Please design the bar that holds two plates of a chain case 20 mm apart at its front edge. The case drives the wheels of a solar panel cleaning robot.

Datum: the front axle's axis. The plate screws at this edge lie on a vertical line 24 mm in front of it. Three M6 screws pass through the outer plate and thread into the inner one, at heights of 40, 88 and 131.5 mm. A 6 mm dowel crosses at 64 mm. At 104.5 and 158.5 mm, M6 cap heads of 10 mm diameter stand on the inner plate. A sheet cover lies against the case 32 mm in front of the axle. Its two M4 screws come in from the front at 20 and 145 mm, 6 mm from the inner plate.

The plates end at 165 mm. The chain sweeps a 27 mm radius round the axle, and its front run rises from there to the rear at 50 degrees. A carrying handle on the outer plate is lifted with 170 N, 89 mm outboard. Yearly need: 400.

The bar works in compression between the plates, so plain 6061 flat bar of 20 × 16 mm does it. The 20 mm side sets the gap as bought. The bar is sawn, then drilled and tapped in a jig, and anodised.

The 16 mm width is centred on the screw line, so the front face meets the cover at 32 mm. Three 6.6 mm holes take the through screws, and a 6.2 mm hole lets the dowel pass without fighting the plates for location. Two 10.5 mm holes go over the cap heads and leave 2.75 mm of wall at each side, and 1.25 mm above the upper one. The inner plate's own screws can then stay tight while the case is opened.

The lower cover screw sits low, beside the chain. A square end there would hit the chain, so the foot is cut at 50 degrees. It passes 30 mm from the axle, which leaves 3 mm to the chain and still gives the M4 thread metal at the front.

The model, in FreeCAD:

```python
"""Front case bar: x from the middle of the gap toward the inner plate, y to the rear from the screw line, z up from 18 mm above the front axle.

The constants are in the robot's frame, where that axle lies at y = -110, z = 82.
"""

import math
import FreeCAD as App
import Part
from FreeCAD import Vector

RIGHT, REAR = Vector(1, 0, 0), Vector(0, 1, 0)
SIDES = (-1, 1)
SHEET = 1.5
CLEAR = {3: 3.4, 4: 4.5, 5: 5.5, 6: 6.6, 8: 8.5}
TOP = 250
RAIL_LOW = 180
RAIL_TOP = TOP - 2 * SHEET
RAIL_MID = (RAIL_TOP + RAIL_LOW) / 2
LAND_T = 6.5
PORT_Y, PORT_Z = 134, (RAIL_LOW + LAND_T, RAIL_TOP - LAND_T)  # the cap heads on the inner plate
PLATE_X = 881  # from the robot's middle to the outer plate's outer face
PLATE_T, CASE_T, CASE_GAP = 8, 5, 20
DRIVE_X = -PLATE_X + CASE_T + CASE_GAP + PLATE_T
CASE_BAR_W, CASE_BAR_LOW, CASE_BAR_MITRE = 16, 100, 50
CASE_SCREW_Z, HEAD_HOLE = (122, 170, RAIL_MID), 10.5  # the three through screws, and the holes that go over the cap heads
DOWELS = [(s * PORT_Y, 146) for s in SIDES]
DOWEL_PASS = 6.2
WRAP_SCREW_X, WRAP_SCREW_Z = -862, (102, 227)


def drill(d, depth, points, axis):
    """Holes from a face that looks along axis."""
    return [Part.makeCylinder(d / 2, depth, p, axis * -1) for p in points]


side = -1

half, rise = side * CASE_BAR_W / 2, CASE_BAR_W / 2 * math.tan(math.radians(CASE_BAR_MITRE))
high, middle = RAIL_TOP - CASE_BAR_LOW, DRIVE_X - PLATE_T - CASE_GAP / 2

points = [Vector(-CASE_GAP / 2, y, z) for y, z in ((half, -rise), (half, high), (-half, high), (-half, rise))]
bar = Part.Face(Part.makePolygon(points + points[:1])).extrude(RIGHT * CASE_GAP)

holes = []
for d, heights in ((CLEAR[6], CASE_SCREW_Z), (HEAD_HOLE, PORT_Z), (DOWEL_PASS, [DOWELS[0][1]])):
    holes += drill(d, CASE_GAP, [Vector(CASE_GAP / 2, 0, z - CASE_BAR_LOW) for z in heights], RIGHT)
holes += drill(4, CASE_BAR_W, [Vector(WRAP_SCREW_X - middle, half, z - CASE_BAR_LOW) for z in WRAP_SCREW_Z], REAR * side)

result = bar.cut(holes)
Part.show(result)
```
